- Job: cross wall of a cart's frame, just behind the pivots of two swinging wheel carriers. 600 a year.
- Datum: y from the centre line, z from the floor. Room: y ±336, z 20 to 232.
- Two 6 mm spine plates at y ±134, slotted from the top down to z 202.
- Wheel carriers pass through at y ±226 to 266, top at z 143. They enter from below and rise 2 mm here in use.
- Pivot lugs, 10 mm thick, stand on the front at y ±286, with tabs 20 high at z 70 and 160. Each brings 3.1 kN upward.
- 30 mm square tubes: bearers at y ±266, z 202 to 232; rails in the lower outer corners.
- The harness crosses between z 168 and 212, within y ±105.
- Motor cables pass at y ±62, z 100, in frames with M4 screws 34 apart.
- A marker sensor sits at y -90, z 44, on M4 screws 36 apart. Its cable crosses the wall at y 0, z 44, in a rubber grommet for an 8 mm hole.

Almost everything in the frame crosses this wall, so it is one laser-cut plate whose slots and notches place the neighbours for welding. I choose 5 mm S355.

The critical spot lies above each wheel carrier. The slot there ends at z 146.5 and the bearer's notch begins at z 202, so 55.5 mm of height remains. The lug's 3.1 kN acts 35 mm outside the notch's inner edge: 109 N m over 2,570 mm³ is 42 MPa, even without help from the bearer.

The carrier slots have 5 mm of play a side and are open below, so they guide the carrier up to its pin. Only 3.5 mm is left above it. This covers the 2 mm of swing and still holds the carrier close to the pin's height during fitting.

Slots for spine plates, tabs and tubes have 0.5 mm of play. The holes for sensor and cable frames are tapped in the plate, which saves loose nuts behind it.

The part in CadQuery (millimetres):

```python
"""Middle bulkhead."""

import cadquery as cq

HALF_WIDTH = 340
SKIRT_Z = 20
DECK_Z, DECK_T = 235, 3
SPINE_HALF = 141
EDGE_BREAK = 0.3                            # brushed on the plates that a hand meets and the tumbler can't take
FRAME_TOP = DECK_Z - DECK_T
SPINE_T = 6
BULKHEAD_T = 5
THICK_T = 10
COVER_PLAY = 1                              # a side, between frame and covers, for both coats and the welds' pull
SPINE_OUT = SPINE_HALF - DECK_T - COVER_PLAY
SPINE_Y = SPINE_OUT - SPINE_T / 2
FRAME_HALF = HALF_WIDTH - DECK_T - COVER_PLAY
SLOT_PLAY, SLOT_Z = 0.5, 202                # spine plates and bulkheads are slotted into each other at this height
TRUNK_HALF = 105
TRUNK_SILL = 168
TRUNK_HEAD = 212
CLEAT_Y = 62
CLEAT_PITCH = 34
CLEAT_WINDOW = (100, 20)
TUBE = 30
BEARER_Y = 266
CASTER_Y = 241
CASTER_H = 135
MARKER_Y = -90
MARKER_Z = 26
MARKER_SIZE = (21, 54, 36)
MARKER_PITCH = 36
MARKER_AXIS, MARKER_CABLE_HOLE = MARKER_Z + MARKER_SIZE[2] / 2, 8
WHEEL_D = 200
AXLE_Z = WHEEL_D / 2
LUG_Y = BEARER_Y + TUBE / 2
LUG_TAB = 20
LUG_TAB_Z = (70, 160)
ARM_TOP = CASTER_H + 8
ROCKER_SECTION = (30, 50)
ARM_Y = CASTER_Y + ROCKER_SECTION[0] / 2
ROCKER_PLAY, SADDLE_Z = 5, ARM_TOP + 3.5    # the slot's end holds the rocker within reach of the pin's nose
SIDES = (-1, 1)


def window(u, v, radius):
    """The cutter of a rounded window, between two values each way."""
    return notch(u, v).edges("|X").fillet(radius)


def notch(u, v):
    return (
        cq.Workplane("YZ")
        .center(sum(u) / 2, sum(v) / 2)
        .rect(abs(u[1] - u[0]), abs(v[1] - v[0]))
        .extrude(BULKHEAD_T)
    )


def circles(places, d):
    return cq.Workplane("YZ").pushPoints(places).circle(d / 2).extrude(BULKHEAD_T)


def about(size, centre=0):
    return (centre - size / 2, centre + size / 2)


def bulkhead_blank(half, top):
    """A bulkhead's plate, with its slots for the spine plates and corners that clear the covers' folds."""
    blank = (
        cq.Workplane("YZ")
        .center(0, (SKIRT_Z + top) / 2)
        .rect(2 * half, top - SKIRT_Z)
        .extrude(BULKHEAD_T)
        .edges("|X and >Z")
        .fillet(8)
    )
    for side in SIDES:
        blank = blank.cut(notch(about(SPINE_T + SLOT_PLAY, side * SPINE_Y), (0, SLOT_Z)))
    return blank


brushed = True

plate = bulkhead_blank(FRAME_HALF, FRAME_TOP)
plate = plate.cut(window(about(2 * TRUNK_HALF), (TRUNK_SILL, TRUNK_HEAD), 4))
for side in SIDES:
    plate = plate.cut(window(about(CLEAT_WINDOW[0], side * CLEAT_Y), about(CLEAT_WINDOW[1], AXLE_Z), 4))       # motor cables
    plate = plate.cut(window((side * (ARM_Y - ROCKER_SECTION[0] - ROCKER_PLAY), side * (ARM_Y + THICK_T + ROCKER_PLAY)), (0, SADDLE_Z), 4))      # rocker
    for z in LUG_TAB_Z:
        plate = plate.cut(notch(about(THICK_T + SLOT_PLAY, side * (LUG_Y + THICK_T / 2)), about(LUG_TAB + SLOT_PLAY, z)))
    plate = plate.cut(notch(about(TUBE + SLOT_PLAY, side * BEARER_Y), (FRAME_TOP - TUBE, DECK_Z)))
    plate = plate.cut(notch((side * (FRAME_HALF - TUBE - SLOT_PLAY), side * HALF_WIDTH), (0, SKIRT_Z + TUBE)))

# outlines and windows are broken on both skins; round holes stay as they are cut
if brushed:
    plate = plate.faces("<X or >X").edges().chamfer(EDGE_BREAK)

plate = plate.cut(circles([(side * CLEAT_Y, z) for side in SIDES for z in about(CLEAT_PITCH, AXLE_Z)], 4))
plate = plate.cut(circles([(y, MARKER_AXIS) for y in about(MARKER_PITCH, MARKER_Y)], 4))
plate = plate.cut(circles([(0, MARKER_AXIS)], MARKER_CABLE_HOLE))

result = plate
```
